Close the back of an induction heater's IP20 cabinet, 200 mm wide and 375 high, 1,000 a year for dry workshops. From the middle of its lower edge, x/z in mm seen from the front, it carries a 120 fan at 0/85, M4 105 square; M20 necks at 77/36.5 and 77/130; M16 at 38/200 and 70/200; M12 at -4/200 and 16/200; a 36 x 45 breaker at 55/295, M4 116 apart vertically; a 49.4 x 13.4 terminal block at -32/310, M4 62 apart, and its hood at -32/285, M4 96 apart; a manifold, M4 at -77/45 and -77/92; the shelf, M4 at ±45/157.2; M5 earth studs at -70/264 and 77/62; and a 4.8 tie mount at -25/182. M5 screws hold the 1 mm cover's sides 8.5 from the back at z 27.5, 186 and 344.5, and the 1.2 mm floor at x ±35, 14.5 in, with 160 N in lifting.

One sheet can close the cabinet, tie floor, shelf and cover together and carry every device. It is 1.2 mm DC01 steel, punched, bent and powder coated, so 1,000 a year need no tool of their own.

Four flanges stiffen it: 17 mm deep at the sides, 15 at the top and 22 on the floor. Over the side flanges it measures 197.4 mm. The cover is 198 mm wide inside, which leaves 0.3 mm a side for paint and for scatter in the bends.

An M5 thread has a pitch of 0.8 mm, so 1.2 mm of sheet would hold one and a half turns. The side and floor flanges and the hood's fixings therefore have holes for clinch nuts. The terminal block's two screws stand too near its opening for that: their centres are 62/2 - 50/2 = 6 mm from the edge, where an M4 clinch nut needs about 7, or the edge bulges and the nut holds less. They have plain holes of 4.5 mm, with loose M4 nuts behind the sheet.

The fan breathes through 48 slots of 24 x 4 mm, together 48 x 96 = 4,608 mm². No finger passes a 4 mm slot, as IP20 asks. The breaker's opening of 37 x 46 mm leaves 0.5 mm all round.

The part in build123d (millimetres):

```python
"""Cabinet rear, drawn in its place in the cabinet: x from the cabinet's middle, y from its front edge, z from its lower edge.
The panel's outer face lies at y = 430, and its own lower edge at z = 1.2, on the floor sheet."""

import math
from build123d import *

COVER_T, FLANGE, TOP_FLANGE, SCREW_IN = 1, 17, 15, 8.5  # the covers' sheet, the flanges that they lie on, and their screws' distance from the corner
CORNER_GAP = 0.5
COVER_PLAY = 0.3
FLOOR_FLANGE, FLOOR_SCREW_IN, FLOOR_SCREW_X = 22, 14.5, 35
CLEAR = {3: 3.4, 4: 4.5, 5: 5.5, 6: 6.6, 8: 9}
NECK_HOLE = {6: 6.2, 8: 8.2, 12: 12.2, 16: 16.2, 20: 20.3, 25: 25.3, 27: 27.3}  # for the threaded necks of switches and sockets
CLINCH_HOLE = {4: 5.4, 5: 6.4}
FAN_HOLES = 105
FAN_BORE = 116
EARTH_STUD_D = 5
MOUNT_HOLE = 4.8
CAB_W, CAB_D, CAB_H, CAB_T = 200, 430, 375, 1.2
CAB_RECESS = 11
CAB_SCREW_Z = (27.5, 186, 344.5)
CAB_SKIRT_Y = (45, 220, 395)
CAB_FEET = [(x, y) for y in (38, 398) for x in (-70, 70)]
SHELF_Z = 164.5
SHELF_W = 180
SHELF_SCREW_X = 45
LEDGE_SCREW_Y = 38
LOOM_X = 83
CHANNEL_X = 20
SHELF_MOUNTS = {**{f"loom {k}": (LOOM_X, y, 0) for k, y in enumerate((112, 225, 300, 368), 1)}, "loom 5": (48, 402, 90), "tray earth": (22, 52, 90),
                "channel 1": (CHANNEL_X, 280, 0), "channel 2": (CHANNEL_X, 350, 0), "panel": (-40, 74, 0)}
UNDER_MOUNTS = {"line": (-30, 298, 0), "water 1": (-8, 298, 0), "water 2": (-22, 356, -45), "thermal": (58, 99, 90), "current": (-8, 70, 90), "fan tie": (28, 318, 0)}
FLANGE_MOUNTS, FLANGE_MOUNT_Z = {f"pilot {k}": y for k, y in enumerate((165, 270, 370), 1)}, 155
FLOOR_MOUNTS, REAR_MOUNTS = {"floor": (80, 105, 0)}, {"loom 6": (-25, 182, 90)}
PUSH_THREAD = 20
REAR_FAN_Z, VENT, VENT_PITCH, VENTS = 85, (24, 4), (28, 7), (4, 15)
CAB_INLET_AT = (77, 36.5)
BREAKER_AT = (55, 295)
BREAKER_CUT = (37, 46)
BRACKET_SCREWS = 116
TERMINAL_AT = (-32, 310)
TERMINAL_CUT = (50, 14)
TERMINAL_SCREWS = 62
HOOD_Z = 285
HOOD_SCREWS = 96
FUSE_SPOTS, SIGNAL_SOCKETS, CAB_EARTH_AT, CAB_BOND_AT, EARTH_SOCKET_AT = [(-4, 200), (16, 200)], [(70, 200), (38, 200)], (-70, 264), (77, 62), (77, 130)
MANIFOLD_X = -77
MANIFOLD_SCREW_Z = (45, 92)
SUPPLY_AT, SUPPLY_SCREWS, CONTACTOR_AT, CONTACTOR_SCREWS = (54, 333), 82, (-42, 390), 62
CHOKE_AT = (-35, 298)
CHOKE_FOOT_SCREWS = (80, 62)
HEAD_D = 275
HEAD_T = 1.2
HEAD_MOUNTS = {"inlet": (-76, 182, 0)}
ON = (Align.CENTER, Align.CENTER, Align.MIN)
CUT = Mode.SUBTRACT


def front(x, y, z):
    """A place whose own z points to the front; rear, right, left and down are alike."""
    return Location(Plane((x, y, z), x_dir=(1, 0, 0), z_dir=(0, -1, 0)))


def rear(x, y, z):
    return Location(Plane((x, y, z), x_dir=(-1, 0, 0), z_dir=(0, 1, 0)))


def right(x, y, z):
    return Location(Plane((x, y, z), x_dir=(0, 1, 0), z_dir=(1, 0, 0)))


def left(x, y, z):
    return Location(Plane((x, y, z), x_dir=(0, -1, 0), z_dir=(-1, 0, 0)))


def down(x, y, z):
    return Location(Plane((x, y, z), x_dir=(1, 0, 0), z_dir=(0, 0, -1)))


def wall(facing, y, spots):
    """Places at (x, z) spots on a wall that stands at y."""
    return [facing(x, y, z) for x, z in spots]


def level(z, spots, facing=Pos):
    """Places at (x, y) spots on a level."""
    return [facing(x, y, z) for x, y in spots]


def mounts(facing, spots, y=None, z=None):
    """Named places for tie mounts, on a wall at y or on a level at z; each bundle runs along its place's y."""
    return {name: (facing(a, b, z) if y is None else facing(a, y, b)) * Rot(0, 0, turn) for name, (a, b, turn) in spots.items()}


def sides(half, spots):
    """Places at (y, z) spots on both side walls; they face outward, or inward if half is negative."""
    return [facing(way * half, y, z) for facing, way in ((right, 1), (left, -1)) for y, z in spots]


def pair(spot, apart):
    return [(spot[0] + way * apart / 2, spot[1]) for way in (-1, 1)]


def column(spot, apart):
    return [(spot[0], spot[1] + way * apart / 2) for way in (-1, 1)]


def square(apart, x=0, y=0):
    return [(x + i * apart / 2, y + j * apart / 2) for j in (-1, 1) for i in (-1, 1)]


def rod(d, z0, z1, at=((0, 0),), mode=Mode.ADD):
    """Round bosses, or holes, from z0 to z1 at each place."""
    with Locations(*at), Locations((0, 0, z0)):
        Cylinder(d / 2, z1 - z0, align=ON, mode=mode)


def block(w, h, z0, z1, at=((0, 0),), mode=Mode.ADD):
    """Square bosses, or pockets, from z0 to z1 at each place."""
    with Locations(*at), Locations((0, 0, z0)):
        Box(w, h, z1 - z0, align=ON, mode=mode)


def bent(points, radii):
    """A path of straights through the points, with a round bend at each corner."""
    points = [Vector(p) for p in points]
    radii = radii if isinstance(radii, list) else [radii] * (len(points) - 2)
    edges, last = [], points[0]
    for before, corner, after, r in zip(points, points[1:], points[2:], radii):
        come, go = (corner - before).normalized(), (after - corner).normalized()
        reach = r * math.tan(math.radians(come.get_angle(go)) / 2)
        edges += [Edge.make_line(last, corner - come * reach), Edge.make_tangent_arc(corner - come * reach, come, corner + go * reach)]
        last = corner + go * reach
    return Wire([*edges, Edge.make_line(last, points[-1])])


def folded(axis, middle, t, start, end):
    """Sheet along a middle line with square bends of inside radius t, from start to end on the axis.
    The line's points are (y, z) for "x", (x, z) for "y" and (x, y) for "z"."""
    spot = {"x": lambda p, s: Vector(s, p.X, p.Y), "y": lambda p, s: Vector(p.X, s, p.Y), "z": lambda p, s: Vector(p.X, p.Y, s)}[axis]
    middle = [Vector(p) for p in middle]
    normals = [Vector(0, 0, 1).cross(b - a).normalized() for a, b in zip(middle, middle[1:])]
    shifts = [normals[0], *(a + b for a, b in zip(normals, normals[1:])), normals[-1]]
    turns = [a.cross(b).Z for a, b in zip(normals, normals[1:])]
    skins = {way: [spot(p + s * (way * t / 2), start) for p, s in zip(middle, shifts)] for way in (1, -1)}
    edges = [e for way, skin in skins.items() for e in bent(skin, [t * (1.5 - way * turn / 2) for turn in turns]).edges()]
    section = Face(Wire([*edges, *(Edge.make_line(skins[1][k], skins[-1][k]) for k in (0, -1))]))
    extrude(section, end - start, dir=spot(Vector(), 1))


def clinch_holes(nuts, t):
    """Holes for a sheet's clinch nuts, given by thread; each place lies on the face that the nut stands on."""
    for d, places in nuts.items():
        rod(CLINCH_HOLE[d], -t, 0, places, CUT)


CAB_FRONT_SPOTS = [(CAB_RECESS + SCREW_IN, z) for z in CAB_SCREW_Z]
CAB_REAR_SPOTS = [(CAB_D - SCREW_IN, z) for z in CAB_SCREW_Z]
CAB_SKIRT_SPOTS = [(y, SCREW_IN) for y in CAB_SKIRT_Y]
CAB_FRONT_FLOOR, CAB_REAR_FLOOR = (pair((0, y), 2 * FLOOR_SCREW_X) for y in (CAB_RECESS + FLOOR_SCREW_IN, CAB_D - FLOOR_SCREW_IN))
CAB_INSIDE = CAB_W / 2 - COVER_T - COVER_PLAY - CAB_T
CAB_BACK = CAB_D - CAB_T
LEDGE_SPOTS = pair((0, LEDGE_SCREW_Y), 2 * SHELF_SCREW_X)
SHELF_SPOTS = pair((0, SHELF_Z + CAB_T - SCREW_IN), 2 * SHELF_SCREW_X)
BRACKET_SPOTS = column(BREAKER_AT, BRACKET_SCREWS)
HOOD_SPOTS = pair((TERMINAL_AT[0], HOOD_Z), HOOD_SCREWS)
MANIFOLD_SPOTS = [(MANIFOLD_X, z) for z in MANIFOLD_SCREW_Z]
SUPPLY_SPOTS = column(SUPPLY_AT, SUPPLY_SCREWS)
CONTACTOR_SPOTS = pair(CONTACTOR_AT, CONTACTOR_SCREWS)
CHOKE_SPOTS = [spot for way in (-1, 1) for spot in pair((CHOKE_AT[0], CHOKE_AT[1] + way * CHOKE_FOOT_SCREWS[1] / 2), CHOKE_FOOT_SCREWS[0])]
CAB_NUTS = {
    "Cabinet base": {5: sides(-CAB_INSIDE, CAB_SKIRT_SPOTS) + level(CAB_T, CAB_FEET)},
    "Cabinet front": {5: sides(-CAB_INSIDE, CAB_FRONT_SPOTS) + level(2 * CAB_T, CAB_FRONT_FLOOR), 4: level(SHELF_Z - CAB_T, LEDGE_SPOTS, down)},
    "Cabinet rear": {5: sides(-CAB_INSIDE, CAB_REAR_SPOTS) + level(2 * CAB_T, CAB_REAR_FLOOR), 4: wall(front, CAB_BACK, HOOD_SPOTS)},
    "Shelf": {4: wall(front, CAB_BACK - CAB_T, SHELF_SPOTS) + level(SHELF_Z, SUPPLY_SPOTS + CONTACTOR_SPOTS + CHOKE_SPOTS, down)},
}
TIE_MOUNTS = {
    "Shelf": {**mounts(Pos, SHELF_MOUNTS, z=SHELF_Z + CAB_T), **mounts(down, UNDER_MOUNTS, z=SHELF_Z),
              **{name: left(SHELF_W / 2 - CAB_T, y, FLANGE_MOUNT_Z) * Rot(0, 0, 90) for name, y in FLANGE_MOUNTS.items()}},
    "Cabinet base": mounts(Pos, FLOOR_MOUNTS, z=CAB_T),
    "Cabinet rear": mounts(front, REAR_MOUNTS, y=CAB_BACK),
    "Head rear": mounts(front, HEAD_MOUNTS, y=HEAD_D - HEAD_T),
}


def end_panel(w, h, t, floor, face, way):
    """A panel with four flanges that stands on the floor sheet; its outer face lies at y = face, the flanges point along way."""
    x, y, top, tip = (w - t) / 2 - COVER_T - COVER_PLAY, face + way * t / 2, h - t / 2 - COVER_T, face + way * FLANGE
    sole, relief = floor + t / 2, 1.5 * t + CORNER_GAP
    folded("z", [(-x, tip), (-x, y), (x, y), (x, tip)], t, sole + relief, top - relief)
    folded("x", [(face + way * FLOOR_FLANGE, sole), (y, sole), (y, top), (face + way * TOP_FLANGE, top)], t, relief - x, x - relief)


grid = [place.position for place in GridLocations(*VENT_PITCH, *VENTS)]
vents = [(x, REAR_FAN_Z + z) for x, z, _ in grid if math.hypot(abs(x) + VENT[0] / 2, z) < FAN_BORE / 2 + VENT[1]]
# The terminal block's screws take loose nuts, as clinch nuts would stand too near its opening
holes = {CLEAR[4]: square(FAN_HOLES, 0, REAR_FAN_Z) + SHELF_SPOTS + BRACKET_SPOTS + MANIFOLD_SPOTS + pair(TERMINAL_AT, TERMINAL_SCREWS),
         NECK_HOLE[PUSH_THREAD]: [CAB_INLET_AT, EARTH_SOCKET_AT],
         NECK_HOLE[16]: SIGNAL_SOCKETS, NECK_HOLE[12]: FUSE_SPOTS, EARTH_STUD_D: [CAB_EARTH_AT, CAB_BOND_AT]}
with BuildPart() as panel:
    end_panel(CAB_W, CAB_H, CAB_T, CAB_T, CAB_D, -1)
    for d, spots in holes.items():
        rod(d, -CAB_T, 0, wall(rear, CAB_D, spots), CUT)
    for size, spots in ((BREAKER_CUT, [BREAKER_AT]), (TERMINAL_CUT, [TERMINAL_AT]), ((24, 4), vents)):
        block(*size, -CAB_T, 0, wall(rear, CAB_D, spots), CUT)
    rod(MOUNT_HOLE, -CAB_T, 0, TIE_MOUNTS["Cabinet rear"].values(), CUT)
    clinch_holes(CAB_NUTS["Cabinet rear"], CAB_T)

result = panel.part
```
